Inside the bent neck of an air-cooled welding torch, one part carries the welding current and the shielding gas from the rear plug to the tip holder. The wire's liner runs through it.

Datum: the point where the neck's two straight axes cross, at 45° to each other.
- Rear plug: a socket of 14.05 mm bore, its mouth 80 mm and its floor 86 mm behind the datum
- Tip holder, on the front axis: its shoulder seats 121 mm from the datum, and an M10 × 1 shank reaches 11 mm back from there
- Around it: an insulating sleeve of 14 mm bore, in an outer tube bent to 80 mm radius on its centreline. The outer tube takes the knocks.
- Through it: a liner of 3.8 mm outside diameter, with gas flowing round it
- Current: 350 A at 60% duty
- 5,000 pieces a year

Current, gas and wire share one path, so the part is a tube, and copper keeps its heating low. It is bent from 14 × 9 mm tube, which fills the insulating sleeve.

The wall gives π/4 × (14² − 9²) = 90 mm² of copper, or 3.9 A/mm² at 350 A. Round the 3.8 mm liner, 52 mm² stay open for the gas.

The 9 mm bore is also the tapping size for M10 × 1, so the front end is tapped 14 mm deep without drilling. The holder's shank needs 11 mm. At the thread the wall is still 2 mm, 75 mm² or 4.6 A/mm².

The bend follows the outer tube: 45° at 80 mm radius, 5.7 times the tube's diameter, which is an easy bend. But the conductor can't be bent on its own and then pushed into the bent outer tube: the arc bows 80 × (1 − cos 22.5°) = 6 mm, and the sleeve leaves no room for that. Conductor, sleeve and outer tube are put together straight, and bent as one. Straight lengths of 53 mm behind it and 88 mm ahead reach the socket's floor and the holder's shoulder. The plain rear end enters the plug with 0.05 mm of room for solder.

The model, in build123d:

```python
"""Neck conductor. The brief's datum lies at x = 352, z = 0; the rear axis runs along x, and the front axis slopes from the datum toward +x and -z."""

import math
from build123d import *

def top(z, x=0, y=0):
    return Plane((x, y, z), (1, 0, 0), (0, 0, 1))


def front(x, y=0, z=0):
    """A face that looks to +x; it is drawn in y and z."""
    return Plane((x, y, z), (0, 1, 0), (1, 0, 0))


def polar(r, angle):
    return r * math.cos(math.radians(angle)), r * math.sin(math.radians(angle))


def rod(plane, d, z0, z1, u=0, v=0):
    return plane * Solid.make_cylinder(d / 2, z1 - z0, top(z0, u, v))


NECK_APEX = 352
NECK_ANGLE = 45
NECK_BEND_R = 80
NECK_END = 117
NOZZLE_AXIS = Plane((NECK_APEX, 0, 0), (0, 1, 0), (polar(1, NECK_ANGLE)[0], 0, -polar(1, NECK_ANGLE)[1]))
SLEEVE_X = (213, 236, 275.5)
HOLDER_X = (202, SLEEVE_X[1] + 4, 264)
CONDUCTOR = (14, 9)
CONDUCTOR_X = HOLDER_X[2] + 2
CONDUCTOR_END = NECK_END + 4


def neck_tube(d, bore_d, start, end):
    reach = NECK_BEND_R * math.tan(math.radians(NECK_ANGLE / 2))
    with BuildPart() as part:
        with BuildLine() as path:
            Line((start, 0, 0), (NECK_APEX - reach, 0, 0))
            TangentArc((NECK_APEX - reach, 0, 0), NOZZLE_AXIS.offset(reach).origin, tangent=(1, 0, 0))
            Line(NOZZLE_AXIS.offset(reach).origin, NOZZLE_AXIS.offset(end).origin)
        with BuildSketch(front(start)):
            Circle(d / 2)
            Circle(bore_d / 2, mode=Mode.SUBTRACT)
        sweep(path=path.line)
    return part.part


with BuildPart() as part:
    add(neck_tube(*CONDUCTOR, CONDUCTOR_X, CONDUCTOR_END))
    add(rod(NOZZLE_AXIS, 10, CONDUCTOR_END - 14, CONDUCTOR_END), mode=Mode.SUBTRACT)  # M10 x 1 for the tip holder

result = part.part
```
